- A panda's round tail on the back of a robot's post, cut in facets like a gemstone, glossy black.
- Post: 65 mm wide, its rear face flat over the middle 47 mm. An M5 rivet nut sits in it at the tail's centre; its head is 10 mm across and stands 1 mm proud.
- A deck lies 72 mm below that centre. The tail may stand out up to 80 mm.
- No fixing may show.
- Children will grab it: 50 N sideways, 60 mm out from the post.
- 20 a year.

Facets cost nothing extra in powder-printed PA12, and neither does a hollow inside. Paint gives the gloss.

The form is a faceted ball of radius 46, its centre 20 mm off the post, so it stands 66 mm out. Rings of twelve points, and one of six near the tip, each turned by 15° from the last, make the facets. It looks right however far the thread turns it.

A single M5 stud joins the tail's melted-in insert to the rivet nut, out of sight. By itself only friction would keep a child's twist from unscrewing the tail, so both ends of the stud are set in medium-strength threadlocker. The end in the tail cures first, so that the stud can't turn in the insert while the tail is screwed home. A sideways grab levers on the edge of the post's flat: 50 × 60 / 23 = 130 N on the insert. It sits in a solid core, 14 mm across, that rises from a 4 mm floor.

A recess 1.3 mm deep clears the rivet nut's head, so the flat bears on the post. Two 7 mm holes let the loose powder out. The post hides them.

CAD program (CadQuery, mm):

```python
"""Tail. A faceted ball, flat where it meets the post; z points away from the post."""

import math
import cadquery as cq

GAP = 0.6
TAIL_R = 46
TAIL_OUT = 20
RIVET_NUT_HEAD = (10, 1)
TAIL_RECESS = 1.3


def sin(angle):
    return math.sin(math.radians(angle))


def cos(angle):
    return math.cos(math.radians(angle))


def holes(places, d, depth):
    """Holes that go up from each place on the flat."""
    return cq.Workplane("XY").pushPoints(places).circle(d / 2).extrude(depth)


def ball(radius):
    """The faceted ball, from the ring of corners just below the flat up to its tip."""
    low, middle, high, top = [
        [(radius * cos(up) * cos(30 * k + 15 * (n % 2)),
          radius * cos(up) * sin(30 * k + 15 * (n % 2)),
          TAIL_OUT + radius * sin(up))
         for k in range(0, 12, 2 if up > 50 else 1)]
        for n, up in enumerate((-28, 0, 28, 56), 1)
    ]
    tip = (0, 0, TAIL_OUT + radius)

    facets = [low]
    for k in range(12):
        for ring in (low, high):
            facets.append([ring[k - 1], ring[k], middle[k]])
            facets.append([middle[k - 1], middle[k], ring[k - 1]])
    for k in range(6):
        facets.append([high[2 * k - 1], high[2 * k], top[k]])
        facets.append([top[k - 1], high[2 * k - 2], high[2 * k - 1], top[k]])
        facets.append([top[k - 1], top[k], tip])

    faces = [cq.Face.makeFromWires(cq.Wire.makePolygon(points, close=True)) for points in facets]
    return cq.Workplane(obj=cq.Solid.makeSolid(cq.Shell.makeShell(faces)))


room = (
    ball(TAIL_R - 4)
    .cut(cq.Workplane("XY").box(200, 200, 8))
    .cut(cq.Workplane("XY").circle(7).extrude(16))
)
tail = (
    ball(TAIL_R)
    .cut(cq.Workplane("XY").box(200, 200, 40, centered=(True, True, False)).translate((0, 0, -40)))
    .cut(room)
    .cut(holes([(0, 0)], 6, 12))  # for the M5 insert; the stud is set in threadlocker at both ends
    .cut(holes([(0, 0)], RIVET_NUT_HEAD[0] + GAP, TAIL_RECESS))
    .cut(holes([(s * 15, 0) for s in (-1, 1)], 7, 8))
)

result = tail
```
